A drone's motor housing clamps round the end of an aluminium arm tube, 80 mm outside and 74 mm inside. Six screws of about 10 kN each squeeze the last 196 mm of it, where pockets in the housing's bore leave about 60% of the area bearing on the tube. This part goes inside the tube and keeps its end round.

Positions run inward from the end face. M6 screws come through housing and tube from above and below, at 16 and 50 mm, and need threads here so that the housing can't slide or turn; their tips reach to 30 mm from the axis. A position light with a 68 mm flange seats against the end face. Its 3 mm lead passes through, and an earth lead with an M4 lug ends here, reached from the open end, and must have a metal path to the housing, which is anodised but bare under the M6 screws' heads. 192 per year.

The clamp presses on the tube with about 60 kN / (0.6 × 80 × 196 mm) = 6.4 MPa, and a 3 mm wall can go oval under that. A ring bonded inside brings the wall to 9.8 mm, and bending stiffness grows with the cube of thickness.

The ring is turned from 6061. It is 73.6 mm outside, which leaves 0.2 mm all round for adhesive. The bore of 60 mm gives the M6 screws 6.8 mm of thread. At 62 mm long, the ring reaches past the second pair of screws. The other 134 mm under the clamp rely on the tube's own wall. The ring's flat end backs the light's flange.

At the inner end a lip 6 mm thick narrows the bore to 40 mm. It has an M4 thread facing the open end for the earth lug, and the light's lead passes through the middle. The ring stays bare, not anodised, so that the steel M6 screws carry the earth path on to the housing.

The model, in CadQuery:

```python
"""Liner. The end face lies on z = 0 and the ring runs down from it; x is upright on the drone.

LINER_SCREWS and HOUSING_OUT are measured from the rotors' axis, which lies 92 inward of the end face.
"""

import cadquery as cq

ARM_D = 80
ARM_WALL = 3
HOUSING_OUT = 92
LINER_L = 62
LINER_ID = 60
LINER_SCREWS = (42, 76)
LINER_LIP = (40, 6)

LINER_D = ARM_D - 2 * ARM_WALL - 0.4  # room for the raw bore and the adhesive
LINER_PROFILE = [(LINER_ID / 2, 0), (LINER_D / 2, 0), (LINER_D / 2, 1 - LINER_L), (LINER_D / 2 - 1, -LINER_L), (LINER_LIP[0] / 2, -LINER_L),
                 (LINER_LIP[0] / 2, LINER_LIP[1] - LINER_L), (LINER_ID / 2, LINER_LIP[1] - LINER_L)]
LINER_EARTH = (-(LINER_ID + LINER_LIP[0]) / 4, 0, LINER_LIP[1] - LINER_L)

liner = cq.Workplane("XZ").polyline(LINER_PROFILE).close().revolve(360, (0, 0, 0), (0, 1, 0))

screws = (
    cq.Workplane("YZ")
    .pushPoints([(0, x - HOUSING_OUT) for x in LINER_SCREWS])
    .circle(6 / 2)
    .extrude(ARM_D / 2, both=True)
)
earth = cq.Workplane("XY", origin=LINER_EARTH).circle(4 / 2).extrude(-LINER_L)

result = liner.cut(screws).cut(earth)
```
